Two opposite 6.5 mm balls lock the bit in a hammer chuck, and this ring keeps them from rising. Positions are from the plane of the locked balls.
- Locked, their centres lie 6.75 mm from the axis. To free the bit they must rise 1.5 mm.
- The ring is carried 8 mm rearward to free them. On its return it must press them down again.
- With the ring at rest, an entering bit pushes the balls 4 mm rearward, where they rise behind it. A spring then drives them forward and back under it.
- It slides over a 20 mm steel body.
- A plastic sleeve carries it: a 26.9 mm bore, 4.3 mm deep, opens at an end face 2 mm ahead, 31 mm across. Ahead of this bore the sleeve has a 23.6 mm recess, 4.7 mm long, which lies over the balls once the ring is carried back.
- A sprung plate lies 2.6 mm behind; a spring of 32.4 mm inside diameter surrounds the ring.
- Idle blows press each ball outward with an estimated 3.8 kN.
- Quantity: 60,000 a year.

Two opposite forces of 3.8 kN bend the ring out of round, so the rim gets all the height the spring allows: 31 mm outside over a 20.3 mm bore. With 4.2 mm of length, and the chamfers left out, the stress is 0.318 × 3,800 × 12.8 / 20 = 770 MPa. With a 3 mm wall it would pass 2,000 MPa.

That and the ball contact call for wrought 16MnCr5, turned from tube and case-hardened. The play of 0.3 mm on the body saves grinding the bore.

A land 1.6 mm long covers the locked balls. Ahead of it a 45° cone opens into a 23.6 mm recess, which continues the sleeve's and clears the rear of the freed balls as they rise; the cone presses them down on the return. A 1.3 mm chamfer at the rear does the same for balls coming forward.

A 27 mm spigot grips the plastic sleeve. Only the spigot is knurled, as notches on the bending rim would start cracks.

CAD program (FreeCAD, mm):

```python
"""Holding ring.

z = 0 is the front face of the spigot, and z points rearward; the locked balls lie at z = 6.
"""

import math

import FreeCAD as App
import Part
from FreeCAD import Vector

EDGE = 0.5
PLAY = 0.3  # on the diameter, over the body
BODY_D = 20
HOLDING_D, HOLDING_L, HOLDING_CAM = 31, 8.2, 1.3  # deep and smooth, as the balls bend it at each idle blow
HOLDING_SPIGOT_D, HOLDING_SPIGOT_L = 27, 4  # knurled
RIM_CHAMFER = 0.4
RECESS_R = 11.8

bore, spigot, rim, land = (BODY_D + PLAY) / 2, HOLDING_SPIGOT_D / 2, HOLDING_D / 2, HOLDING_SPIGOT_L + HOLDING_CAM
front = Part.makePolygon([
    Vector(RECESS_R, 0, 0),
    Vector(spigot - RIM_CHAMFER, 0, 0),
    Vector(spigot, 0, RIM_CHAMFER),
    Vector(spigot, 0, HOLDING_SPIGOT_L - EDGE),
])
bend = EDGE * math.sqrt(0.5)
corner = Part.Arc(
    Vector(spigot, 0, HOLDING_SPIGOT_L - EDGE),
    Vector(spigot + EDGE - bend, 0, HOLDING_SPIGOT_L - EDGE + bend),
    Vector(spigot + EDGE, 0, HOLDING_SPIGOT_L),
).toShape()
rear = Part.makePolygon([
    Vector(spigot + EDGE, 0, HOLDING_SPIGOT_L),
    Vector(rim - RIM_CHAMFER, 0, HOLDING_SPIGOT_L),
    Vector(rim, 0, HOLDING_SPIGOT_L + RIM_CHAMFER),
    Vector(rim, 0, HOLDING_L - RIM_CHAMFER),
    Vector(rim - RIM_CHAMFER, 0, HOLDING_L),
    Vector(bore + HOLDING_CAM, 0, HOLDING_L),
    Vector(bore, 0, HOLDING_L - HOLDING_CAM),
    Vector(bore, 0, land),
    Vector(RECESS_R, 0, land - (RECESS_R - bore)),
    Vector(RECESS_R, 0, 0),
])
profile = Part.Face(Part.Wire(front.Edges + [corner] + rear.Edges))
ring = profile.revolve(Vector(0, 0, 0), Vector(0, 0, 1), 360)

result = ring
Part.show(result)
```
